This is the main member of the left track frame on a 1.5 t crawler. Measure x forward from the sprocket axis, z up from the ground and y from the track's centre plane.

1. Its rear end butts against a vertical plate at x = 185.
2. Four roller shafts lie across it at z = 94, x = 246, 454, 662 and 870. Each is 131 long, with a 1.5 shim at each end, and takes an M12 bolt at each end.
3. An idler of 135 radius, its rim 50 wide, has its axis at z = 190 and moves between x = 1,015 and 1,100. It stands up through the frame.
4. A tensioner 100 across runs inside at z = 182 and thrusts 39 kN rearward at x = 425 to 445.
5. A grease valve at x = 542, z = 182 is reached from outboard. Its cover has two M8 screws, 115 apart about x = 578, z = 180.
6. Room: z 60 to 280, y within 80 each way, x up to 1,150. From x = 508 to 572 it ends at z = 260, under the roller that carries the track's upper run.
7. Mud must fall out. 200 a year.

An inverted channel answers most of the list: rollers lift in from below and mud drops out. It is laser-cut from 8 mm S235, which welds and bends easily, and folded on the brake.

Inside width is 131 + 2 × 1.5 = 134, so 150 outside. The legs are 171 deep. Each corner is bent in two strokes, 80 and 10 degrees, so the legs clear the punch.

The 39 kN thrust runs back through about 3,500 mm² of section at a roller hole, or 11 MPa before bending.

The roof has an open slot, 60 wide, from x = 880. With the idler right back, its flange reaches x = 887 at the roof's underside, which leaves 7 mm. The rim has 5 mm a side. The lower edge rises toward the nose.

Roller holes are 13.5 for M12. The outer wall has a 94 × 56 slot for the grease gun, between two M8 holes for the cover.

CAD program (build123d, mm):

```python
"""Left channel."""

import math
from build123d import *

SIDES = {"right": -1, "left": 1}
CARCASS = 27
LUG_H = 20
ROOT_R = 135
ROLLER_R = 47
ROLLER_X = [246 + 208 * i for i in range(4)]
ROLLER_Z = CARCASS + LUG_H + ROLLER_R
FRAME_W, WALL, BEND_R = 150, 8, 10
BEND_STROKES, BEND_FLAT = (80, 10), 8.5  # each corner is bent in two strokes, so that the legs clear the punch
FRAME_TOP, FRAME_BOTTOM, FRAME_REAR = 242, 71, 185
NOSE = [(1005, FRAME_BOTTOM), (1140, 118), (1140, 206), (1128, 221)]  # the top stays square through the bend
IDLER_SLOT_X, IDLER_SLOT_W, IDLER_SLOT_R = 880, 60, 10  # clears the idler at full recoil with the adjuster home
ACCESS_X = 578
ACCESS_Z = 180
ACCESS_SCREWS = 115
ACCESS_HOLE = (94, 56)
NOTICE_X = 309
NOTICE_Z = 168
NOTICE_RIVETS = (150, 86)
CLEAR = {5: 5.5, 6: 6.6, 8: 9, 10: 11, 12: 13.5}


def polar(r, angle):
    return r * math.cos(math.radians(angle)), r * math.sin(math.radians(angle))


NOTICE_HOLES = [(a * NOTICE_RIVETS[0] / 2, b * NOTICE_RIVETS[1] / 2) for a in (-1, 1) for b in (-1, 1)]
ACCESS_HOLES = [(a * ACCESS_SCREWS / 2, 0) for a in (-1, 1)]
RIVET = (3, 8)


def channel_outline(inset):
    """The channel's section, filled, at some distance inside its skin; y is the height."""
    half, top, r = FRAME_W / 2 - inset, FRAME_TOP - inset, BEND_R + WALL - inset
    run, drop = polar(BEND_FLAT + sum(r * math.tan(math.radians(angle / 2)) for angle in BEND_STROKES), BEND_STROKES[1])
    side = [(half, 0), (half, top - drop), (half - run, top)]
    with BuildSketch() as outline:
        Polygon(*side, *[(-x, y) for x, y in reversed(side)], align=None)
        fillet(outline.vertices().filter_by_position(Axis.Y, FRAME_BOTTOM, FRAME_TOP), r)
    return outline.sketch


side = SIDES["left"]

outer_wall = Plane((0, side * FRAME_W / 2, 0), (1, 0, 0), (0, -1, 0))
with BuildPart() as channel:
    with BuildSketch(Plane.YZ.offset(FRAME_REAR)):
        add(channel_outline(0))
        add(channel_outline(WALL), mode=Mode.SUBTRACT)
    extrude(amount=NOSE[1][0] - FRAME_REAR)
    with BuildSketch(Plane.XZ):
        Polygon((0, FRAME_BOTTOM), *NOSE, (NOSE[-1][0], FRAME_TOP + WALL), (0, FRAME_TOP + WALL), align=None)
        with Locations(*[(x, ROLLER_Z) for x in ROLLER_X]):
            Circle(CLEAR[12] / 2, mode=Mode.SUBTRACT)
    extrude(amount=FRAME_W, both=True, mode=Mode.INTERSECT)
    with BuildSketch(Plane.XY.offset(FRAME_TOP)):
        with Locations((IDLER_SLOT_X, 0)):
            RectangleRounded(2 * ROOT_R, IDLER_SLOT_W, IDLER_SLOT_R, align=(Align.MIN, Align.CENTER))
    extrude(amount=-WALL, mode=Mode.SUBTRACT)
    with BuildSketch(outer_wall):
        with Locations((ACCESS_X, ACCESS_Z)):
            SlotOverall(*ACCESS_HOLE)
            with Locations(*ACCESS_HOLES):
                Circle(8 / 2)  # M8
        if side == SIDES["right"]:
            with Locations(*[(NOTICE_X + x, NOTICE_Z + z) for x, z in NOTICE_HOLES]):
                Circle(RIVET[0] / 2)
    extrude(amount=WALL, both=True, mode=Mode.SUBTRACT)

result = channel.part
```
